Closing the equipment bay of a small camera aircraft, this plate carries a 100 g battery, 30 mm wide, which a 20 mm strap up to 2 mm thick holds down and which must shift some 15 mm fore and aft for balance; a pull-up loads it with 4 N. Measured from the plate's centre, x forward, it lies on M3 standoffs at (±27.5, ±12.5) and (±64, ±12.5) mm, the front four also holding a camera mount on top, and its neighbours are duct lips of 49 mm radius round (±48.4, ±63.7), cut back to 16.5 mm from the centreline. The battery's plug, 14 mm across, drops through the middle, and below the nose a pilot's camera pivots at x = 48 to 52, 12.5 mm below the plate, its 12 mm lens reaching 20 mm ahead and tilting up 25° with a free view; 200 are needed a year.

A flat plate with through-cuts does the whole job, so it is milled from 2 mm aluminium 7075-T6 in one set-up. Across the strap slots 36 mm of width remains, and the battery causes 4 × 55 / 4 / 24 = 2.3 MPa.

The body is 32 mm wide, which leaves 0.5 mm to the duct lips. Beside the battery it widens to 40.8 mm over a length of 45 mm, where the lips curve away. There the strap slots lie just outside the pack. They are 40 mm long, so a 20 mm strap can shift by nearly 20 mm.

The plate has no hole for the plug, though the brief sends it through the middle. In slots from x = -20 to 20 the strap always reaches the middle, so strap and pack would cover at least 7.5 mm of a 15 mm hole, and all of it when centred; the 14 mm plug would be barred and its lead pinched on the edge. Slots clear of such a hole would have to run from x = 7.5 to 7.5 + 20 + 15 = 42.5 for the strap and its shift, and there the lips leave them no room beside the pack. So the plug goes down the plate's side at x = 0, where one of up to 19 mm passes between the widened edge and the lips. There the lead is tied to the strap, so that no duct can draw it in. This way departs from the brief, and is the lead engineer's to confirm.

The nose is hollowed by 5.5 mm, back to x = 62. At 25° the top of the lens's tip reaches x = 65 or more, so the edge above the lens stays behind it and out of view. For that the camera must pivot at x = 49.5 or further forward; at x = 48 the lens meets the edge at 23°.

With so little stress, triangular openings lighten the nose and tail. At the tail they leave an X of bars between the standoffs.

The part in build123d (millimetres):

```python
"""Top plate."""

from build123d import *

TOP_T = 2
POST_Y = 12.5
POST_INNER_X = 27.5
POST_OUTER_X = 64
CORNER_R = 3.5
BODY_L = 2 * (POST_OUTER_X + CORNER_R)
BODY_W = 2 * (POST_Y + CORNER_R)
M3_CLEAR = 3.2
WING_L = 45
WING_W = 40.8
WING_R = 3
WING_ROOT_R = 1
STRAP_SLOT_L = 40
STRAP_SLOT_W = 2.2
STRAP_SLOT_Y = 16.4
NOSE_HOLLOW = 5.5
TRUSS_X = (POST_INNER_X + POST_OUTER_X) / 2
TRUSS_R = 1
TRUSS_END = [(6.6, 0), (15.6, -6.2), (15.6, 6.2)]
TRUSS_SIDE = [(0, 4.6), (8.5, 10.3), (-8.5, 10.3)]
VENT_MIDDLE = [(17.2, 0), (22.5, -3.9), (22.5, 3.9)]
VENT_SIDE = [(14, 4.8), (17.4, 6.8), (12.9, 6.8)]


def four(x, y):
    """A point and its mirror images in both centre lines."""
    return [(x, y), (-x, y), (-x, -y), (x, -y)]


POSTS = four(POST_OUTER_X, POST_Y) + four(POST_INNER_X, POST_Y)


def sharp_corners(sketch):
    """The vertices at which an outline isn't tangent."""
    found = []
    for vertex in sketch.vertices():
        ways = [e.tangent_at(t) for e in sketch.edges() for t in (0, 1) if (e.position_at(t) - Vector(vertex)).length < 1e-4]
        if ways[0].cross(ways[1]).length > 0.02:
            found.append(vertex)
    return found


def opening(corners):
    """A triangular opening with round corners."""
    with BuildSketch() as shape:
        Polygon(*corners, align=None)
        offset(amount=TRUSS_R)
    return shape.sketch


def deck_outline(rear):
    """The body's outline from x = rear forward, with the hollow nose."""
    behind = NOSE_HOLLOW - CORNER_R
    hollow_r = (POST_Y**2 + behind**2 - CORNER_R**2) / (2 * NOSE_HOLLOW)
    post = Vector(POST_OUTER_X, POST_Y)
    blend = post + (Vector(POST_OUTER_X - behind + hollow_r, 0) - post).normalized() * CORNER_R
    with BuildSketch() as shape:
        with BuildLine():
            Polyline((rear, 0), (rear, BODY_W / 2), (POST_OUTER_X, BODY_W / 2))
            RadiusArc((POST_OUTER_X, BODY_W / 2), blend, CORNER_R)
            RadiusArc(blend, (POST_OUTER_X - behind, 0), -hollow_r)
            mirror(about=Plane.XZ)
        make_face()
    return shape.sketch


blank = deck_outline(-BODY_L / 2)
end, side, middle, small = (opening(c) for c in (TRUSS_END, TRUSS_SIDE, VENT_MIDDLE, VENT_SIDE))
with BuildPart() as plate:
    with BuildSketch() as outline:
        add(blank)
        fillet([v for v in sharp_corners(outline) if v.X < 0], CORNER_R)
        Rectangle(WING_L, WING_W)
        fillet([v for v in outline.vertices() if abs(v.Y) > WING_W / 2 - 0.1], WING_R)
        fillet(sharp_corners(outline), WING_ROOT_R)
    extrude(amount=TOP_T)
    with BuildSketch():
        # Battery strap; the battery's lead goes round the plate's side
        with Locations((0, STRAP_SLOT_Y), (0, -STRAP_SLOT_Y)):
            SlotOverall(STRAP_SLOT_L, STRAP_SLOT_W)
        # X truss over the tail bay
        with Locations((-TRUSS_X, 0)), PolarLocations(0, 2):
            add(end)
            add(side)
        # Three openings of the same truss lie under the camera mount
        with Locations((TRUSS_X, 0)):
            add(end, rotation=180)
            with PolarLocations(0, 2):
                add(side)
        with PolarLocations(0, 2):
            add(middle)
            add(small)
            add(small.mirror(Plane.XZ))
    extrude(amount=TOP_T, dir=(0, 0, 1), mode=Mode.SUBTRACT)
    with Locations(*POSTS):
        Hole(M3_CLEAR / 2)

result = plate.part
```
